A mobile robot's right cover panel carries no wiring, so a frame behind it holds the controls and backs the panel. Positions are (y back from the axle, z above the floor), in mm.

- Outer face 211 from the robot's middle; four M6 posts meet the inner face at (±62, 181) and (±205, 126).
- A 170 wheel, axle at (0, 85), runs through this plane, moves up to 7 and must come off sideways.
- Controls: 19 mm switch (-160, 164), 16 mm socket (-108, 164), 16 mm stop button (152, 161), struck with up to 150 N.
- M4 fixings for panel recesses, from outside: (-134, 154), (-134, 174), (126, 161), (178, 161). For a relay inside: (107, 102), (161, 102).
- Two 16 mm grommets at (±120, 66) take the panel's pegs.
- Back the panel's rim, whose inner face is 232 out at z 198.
- Castors sweep both lower corners: radius 48 about an upright axis 170 out at y -223, radius 60 about one 157 out at y 212. In the frame's plane they reach up to z 65.
- 100 a year.

Everything here sits in one plane except the rim support, so one sheet with one bend does it. I laser-cut 3 mm aluminium and fold the top edge outward. The flange ends 231.5 mm from the middle, half a millimetre behind the panel's rim, and it stiffens the narrow strip over the wheel.

The wheel gets an arch of 95 mm radius about the axle. That leaves 10 mm round the tyre at rest and about 3 mm at full upward travel, and the wheel passes straight out through it. Both lower corners are cut off at a slant to clear the castors.

The stop button lies between two posts, 64 and 92 mm away, so a blow goes into them and not into a free edge. The M4 points are 5.4 mm holes for self-clinching nuts, because nobody can hold a loose nut behind the plate once it is fitted. The plate is 444 mm long and spans from z 50 to 198.

CAD program (CadQuery, mm):

```python
"""Right side frame."""

import cadquery as cq

SIDES = (1, -1)
CLEAR = {3: 3.4, 4: 4.5, 5: 5.5, 6: 6.6, 8: 9}  # clearance holes
NUT_HOLE = {4: 5.4, 5: 6.4, 6: 8.7}  # holes for self-clinching nuts


def both(*points):
    """Each point and its twin on the other side of the middle."""
    return [(s * a, b) for a, b in points for s in SIDES]


BASE_X = 235
COVER_T = 3
PEG_Y = 120
PEG_Z = 66
PEG_HOLE = 16
PORT_Y = -134
PORT_Z = 164
STOP_PORT_Y = 152
STOP_PORT_Z = 161
PORT_FIX = [(0, 10), (0, -10)]
STOP_PORT_FIX = both((26, 0))
SWITCH_X = 26
SWITCH_D = 19
CHARGE_D = 16
CONTROL_D = 16
BAND_GAP = 0.5
SIDE_X, SIDE_Y, SIDE_T, SIDE_Z, SIDE_TOP, SIDE_ARCH = 211, 222, 3, 50, 198, 95  # side frames: they carry the controls, and back the skirt's rim and foot
SIDE_POSTS = both((62, 181), (205, 126))
RELAY_Y, RELAY_Z, BOX_PITCH = 134, 102, 54  # safety relay on the right frame, contactor on the left
WHEEL_D = 170
AXLE_Z = WHEEL_D / 2
RELAY_FIX = both((BOX_PITCH / 2, 0))


def side_frame():
    """A plate with an arch that the wheel comes off through; its flange lies behind the skirt's rim."""
    inner, tip = SIDE_X - SIDE_T, BASE_X - COVER_T - BAND_GAP
    bend = 2 * SIDE_T  # outside radius
    plate = (
        cq.Workplane("XZ", origin=(0, SIDE_Y, 0))
        .moveTo(tip, SIDE_TOP)
        .lineTo(inner + bend, SIDE_TOP)
        .tangentArcPoint((inner, SIDE_TOP - bend), relative=False)
        .lineTo(inner, SIDE_Z)
        .lineTo(SIDE_X, SIDE_Z)
        .lineTo(SIDE_X, SIDE_TOP - bend)
        .tangentArcPoint((inner + bend, SIDE_TOP - SIDE_T), relative=False)
        .lineTo(tip, SIDE_TOP - SIDE_T)
        .close()
        .extrude(2 * SIDE_Y)
        .copyWorkplane(cq.Workplane("YZ", origin=(SIDE_X, 0, 0)))
        .center(0, AXLE_Z / 2)
        .slot2D(AXLE_Z + 2 * SIDE_ARCH, 2 * SIDE_ARCH, 90)
        .cutBlind(-SIDE_T)
        .center(0, -AXLE_Z / 2)
    )
    for t in SIDES:  # clear of the castors
        plate = (
            plate.polyline([(t * (SIDE_Y - 70), SIDE_Z), (t * SIDE_Y, SIDE_Z), (t * SIDE_Y, SIDE_Z + 66)])
            .close()
            .cutBlind(-SIDE_T)
        )
    return (
        plate.pushPoints(both((PEG_Y, PEG_Z)))
        .hole(PEG_HOLE, SIDE_T)
        .pushPoints(SIDE_POSTS)
        .hole(CLEAR[6], SIDE_T)
    )


def make_right_frame():
    plate = (
        side_frame()
        .pushPoints([(PORT_Y - SWITCH_X, PORT_Z)])
        .hole(SWITCH_D + 0.2, SIDE_T)
        .pushPoints([(PORT_Y + SWITCH_X, PORT_Z)])
        .hole(CHARGE_D + 0.2, SIDE_T)
        .pushPoints([(STOP_PORT_Y, STOP_PORT_Z)])
        .hole(CONTROL_D + 0.2, SIDE_T)
    )
    for y, z, points in (
        (PORT_Y, PORT_Z, PORT_FIX),
        (STOP_PORT_Y, STOP_PORT_Z, STOP_PORT_FIX),
        (RELAY_Y, RELAY_Z, RELAY_FIX),
    ):
        plate = plate.pushPoints([(y + a, z + b) for a, b in points]).hole(NUT_HOLE[4], SIDE_T)
    return plate


result = make_right_frame()
```
